Inside each syringe head we need a sealed path from the glass barrel to the valve, keeping liquid off the steel cap and its glue. Start from the flat floor of the valve's port and measure down. The floor has a 1.5 mm passage in its centre. The cap's 3 mm bore runs from 0.2 to 11 mm, then opens to 9.1 mm. The glass ends at 12 mm; it is 9 mm outside and 6.5 mm inside, with a lead-in 0.8 mm deep that opens the bore by 0.25 mm all round. The plunger's crown rises to 14.5 mm.

Water and traces of ethanol pass through at up to 3 bar. Trapped volume should be small. Screwing the cap into the valve is the only clamping force. Quantity is eight per machine, 2,400 a year.

The path needs two seals, one on the port's floor and one in the glass, and a chemically inert material soft enough to make both. PTFE turned from rod does that without O-rings.

The upper tube is 2.96 mm in diameter and 11 mm long. It slides in the cap's bore and stands 0.2 mm proud, so tightening presses it on the floor. A 9 mm flange, 1 mm thick, passes that force to the end of the glass.

Below it a 6.58 mm spigot presses into the 6.5 mm bore. It is 2 mm long, which gives 1.2 mm of full contact past the lead-in and still leaves 0.5 mm above the plunger.

A 1.5 mm bore matches the valve's passage and holds π/4 x 1.5² x 14 = 25 microlitres. PTFE creeps under load, so the cap will need retightening; the 0.2 mm limits how far the liner can sink.

The model, in OpenSCAD:

```openscad
// Barrel liner. z runs up from the flange's upper face; the port's floor lies at z = CAP_L.

$fn = 96;

eps = 0.01;
BORE = 6.5;
BARREL_D = 9;
CAP_L = 11;
LINER_T = 1;
PASSAGE = 1.5;

// A stepped round about z; each step is [diameter, the z at which it ends].
module turned(start, steps) {
    last = len(steps) - 1;
    rotate_extrude()
        polygon([
            [0, start],
            for (i = [0 : last])
                for (z = [i == 0 ? start : steps[i - 1][1], steps[i][1]])
                    [steps[i][0] / 2, z],
            [0, steps[last][1]]
        ]);
}

// seals in the glass and on the floor of the valve port, so that cap and bond stay dry
difference() {
    turned(-LINER_T - 2, [[BORE + 0.08, -LINER_T], [BARREL_D, 0], [2.96, CAP_L]]);
    translate([0, 0, -CAP_L])
        cylinder(d = PASSAGE, h = 2 * CAP_L + eps);
}
```
